A cylinder tilts the forks of a reach truck by pushing the lower end of an arm that swings 4° up and 2° down about a shaft 310 mm above. The cylinder's 20 mm clevis pin moves straight while the arm's end moves on an arc, so a slider is needed between the pin and an upright slot in the arm, 29 mm wide, 60 mm high with round ends, in 25.4 mm plate; the clevis is 26 mm wide inside. It passes on 25 kN in work and 35 kN at the relief valve, gets only occasional grease, and 400 are needed a year.

A round pin straight in the slot would touch along a line and wear a groove. A block turns that into flat contact: 30 × 25.4 mm of flank carries 25 kN at 33 MPa, and 46 MPa at the relief valve's limit. The pin's bore sees 49 MPa and 69 MPa. Phosphor bronze bears this at slow movement and little grease.

The block is sawn from bar, drilled and bored. It is 28.575 mm wide, which leaves 0.425 mm of play in the slot, so the two cylinders needn't be equally long at their stops. It is as thick as the arm, and so passes between the clevis's cheeks.

At 4° the arc departs from the straight by 310 × (1 / cos 4° − 1) = 0.8 mm. The slot's straight part is 31 mm high, so a corner of the 30 mm block runs 0.3 mm into the round end, which has closed in by only 0.002 mm there. The bore is 20.1 mm, with a chamfer at one mouth to lead the pin in.

CAD program (build123d, mm):

```python
"""Tilt block. Turns on the clevis pin and slides in the arm's slot."""

import math
from build123d import *

T25 = 25.4
TILT_BLOCK = (28.575, 30)
TILT_BLOCK_BORE = 20.1
WAYS = {"x": (1, 0, 0), "y": (0, 1, 0), "z": (0, 0, 1), "-x": (-1, 0, 0), "-y": (0, -1, 0), "-z": (0, 0, -1)}
HERE = Location()


def aim(x, y, z, way="z"):
    """A place whose own z points along `way`."""
    return Location(Plane((x, y, z), x_dir=(0, 1, 0) if "x" in way else (1, 0, 0), z_dir=WAYS[way]))


def rect(u0, u1, v0, v1, r=0):
    return [(u0, v0, r), (u1, v0, r), (u1, v1, r), (u0, v1, r)]


def outline(corners):
    """A sketch through corners (u, v), or (u, v, radius) where they are rounded."""
    points, runs = [Vector(*c[:2]) for c in corners], []
    for k, (p, c) in enumerate(zip(points, corners)):
        if len(c) > 2 and c[2]:
            a, b = (points[k - 1] - p).normalized(), (points[(k + 1) % len(points)] - p).normalized()
            half = math.acos(a.dot(b)) / 2
            back = c[2] / math.tan(half)
            runs.append((p + a * back, p + (a + b).normalized() * (c[2] / math.sin(half) - c[2]), p + b * back))
        else:
            runs.append((p,))
    edges = []
    for before, run in zip(runs[-1:] + runs, runs):
        if (run[0] - before[-1]).length > 1e-5:
            edges.append(Edge.make_line(before[-1], run[0]))
        if len(run) == 3:
            edges.append(Edge.make_three_point_arc(*run))
    return Face(Wire(edges))


def prism(axis, a, b, sketch, mode, at=HERE):
    """Extrudes from a to b. Sketches across x are drawn in (y, z), across y in (x, z), across z in (x, y)."""
    plane = {"x": Plane.YZ.offset(a), "y": Plane.XZ.offset(-a), "z": Plane.XY.offset(a)}[axis]
    way = (Location((0, 0, 0), at.orientation) * Pos(WAYS[axis])).position
    extrude(sketch.moved(at * Location(plane)), amount=b - a, dir=way, mode=mode, clean=False)


def discs(d, points):
    return Sketch([Face(Wire.make_circle(d / 2, Plane((u, v, 0)))) for u, v in points])


def pad(axis, a, b, corners, at=HERE):
    prism(axis, a, b, outline(corners), Mode.ADD, at)


def holes(axis, a, b, d, points=((0, 0),), at=HERE):
    prism(axis, a, b, discs(d, points), Mode.SUBTRACT, at)


def block(x0, x1, y0, y1, z0, z1, r=0):
    pad("z", z0, z1, rect(x0, x1, y0, y1, r))


def spin(rows, at=HERE, mode=Mode.ADD):
    """A body of revolution about z, through rows of (diameter, z[, radius])."""
    section = outline([(r[0] / 2, *r[1:]) for r in rows]).moved(at * Location(Plane.XZ))
    revolve(section, Axis.Z.located(at), mode=mode)


def lead_in(d, at, c=0.5):
    """The chamfer at the mouth of a bore that opens along the place's z."""
    spin([(0, 0), (d + 2 * c, 0), (d, -c), (0, -c)], at, Mode.SUBTRACT)


wide, high = TILT_BLOCK
with BuildPart() as p:
    block(-wide / 2, wide / 2, -T25 / 2, T25 / 2, -high / 2, high / 2)
    holes("y", -T25, T25, TILT_BLOCK_BORE)
    lead_in(TILT_BLOCK_BORE, aim(0, T25 / 2, 0, "y"))

result = p.part
```
